In a small electric carrier, four battery packs stand on the hull floor under an equipment deck. This part closes the front end of their bay and carries the deck's front edge. Take the floor's upper face, the centre line and the front end of the bay as datum. The deck's underside lies 87.5 mm up, and its two M5 screws stand 18 mm ahead of the bay and 105 mm to either side. Foam under the deck pulls these screws up with about 275 N together. The packs, 11 kg in all and reaching 127 mm to either side, press forward through foam pads with 50 N in a hard stop. Before the packs go in, a socket spanner must pass lengthwise to an M12 nut on the centre line, 53.5 mm above the floor. Other structure begins 32 mm ahead of the bay. The hull is of mild steel and dry inside; 300 are needed a year.

The loads are small, so 1.5 mm mild steel is enough, laser cut and bent twice. It can be welded to a steel hull.

Both bends go forward. That leaves the rear face flat for the foam pads, and puts the upper lip under the deck screws. The lip is 30 mm long, which leaves 12 mm beyond the screw line and stays 2 mm short of the structure ahead. A 20 mm foot gives the weld a seat on the floor.

The sheet is too thin for an M5 thread, so the lip has two 6.4 mm holes for clinch nuts. The width of 240 mm puts 15 mm of sheet outside each screw and backs nearly the full width of the packs.

A window of 56 × 46 mm with 12 mm corners lets the spanner through. It spans 25 to 71 mm above the floor, so there are 17.5 mm above the nut's axis and more below.

CAD program (OpenSCAD, mm):

```openscad
// Pack bulkhead.

$fn = 96;

SIDES = [1, -1];
CLINCH_5 = 6.4;  // shank
HULL_Z = 129;
HULL_T = 1.5;
FLOOR_Z = HULL_Z + HULL_T;
DECK_Z = 218;
LIP_L = 30;
FOOT_L = 20;
LIP_W = 240;
DECK_SCREW_Y = 105;
LIP_SCREW = 18;
top = DECK_Z - FLOOR_Z;
eps = 0.01;

// A rectangle centred on the origin, with rounded corners.
module rounded_rectangle(size, r) {
    offset(r = r) square([size[0] - 2 * r, size[1] - 2 * r], center = true);
}

// The section of a sheet, t thick, bent with inside radius r into a web with a foot and a lip.
module bent(t, r) {
    intersection() {
        difference() {
            offset(r = r + t) offset(delta = -r - t) square([2 * LIP_L, top]);
            offset(r = r) offset(delta = -r - t) square([2 * LIP_L, top]);
        }
        polygon([
            [-1, -1], [FOOT_L, -1], [FOOT_L, top / 2],
            [LIP_L, top / 2], [LIP_L, top + 1], [-1, top + 1]
        ]);
    }
}

difference() {
    rotate([90, 0, 0])
        linear_extrude(LIP_W, center = true)
            bent(HULL_T, HULL_T);

    for (s = SIDES)
        translate([LIP_SCREW, s * DECK_SCREW_Y, top - HULL_T - eps])
            cylinder(d = CLINCH_5, h = HULL_T + 2 * eps);

    // lets a socket spanner reach the M12 nut ahead
    translate([-eps, 0, 48])
        rotate([90, 0, 90])
            linear_extrude(HULL_T + 2 * eps)
                rounded_rectangle([56, 46], 12);
}
```
